On our hedge cutter a sleeve plate, 6.35 mm thick, hangs between the leg and an outer tab, with a nominal 3.04 mm gap on each side of it. An M10 bolt pulls all three together, and the gaps must be filled first or the plates bend. The gaps vary with the leg's tube.

Datum is the bolt axis. The sleeve plate's lower edge is 14 mm below it and the tab's top edge 16 mm above. Below the sleeve the space between leg and tab is open at the sides, and that is the only way in.

When the sleeve is set higher, the M10 is left out. One of the same pieces then goes behind the sleeve plate at an M16 bolt, 46 mm above the plate's lower edge. It carries only the bolt's squeeze. Drivers do this in the field, in the wet. Two per machine, 400 a year.

The piece has to be placed by hand in a narrow gap, so it gets a tail. From the hole it reaches 60 mm down. At the M10 bolt 46 mm of that hangs below the sleeve, and at the M16 bolt 14 mm still does, enough to push it up or pull it out.

A single 17.5 mm hole clears the M16 and serves the M10 too, so one shim suits both settings. The position needn't be exact, because the shim is only squeezed.

It is 30 mm wide and ends 15 mm above the bolt, just under the tab's top edge. Thickness is 3.04 mm, the nominal gap; the fitter picks other sheet where a leg runs large or small.

Galvanised DX51D, laser cut with 3 mm corners, needs no paint, which would scrape off in the gap anyway.

The model, in FreeCAD:

```python
"""Tab shim. Picked to fill the gap, and pushed up by its tail; it takes the tab's M10 bolt or the M16 bolt."""

import FreeCAD as App
import Part
from FreeCAD import Vector

T3 = 3.04
CLEAR = {5: 5.5, 6: 6.6, 8: 9, 10: 11, 12: 13.5, 14: 15.5, 16: 17.5}  # clearance holes
LEG_PLAY = T3

plate = Part.makeBox(30, 75, LEG_PLAY, Vector(-15, -60, 0))
upright = [e for e in plate.Edges if abs(e.tangentAt(e.FirstParameter).z) > 0.99]
plate = plate.makeFillet(3, upright)

result = plate.cut(Part.makeCylinder(CLEAR[16] / 2, LEG_PLAY))
Part.show(result)
```
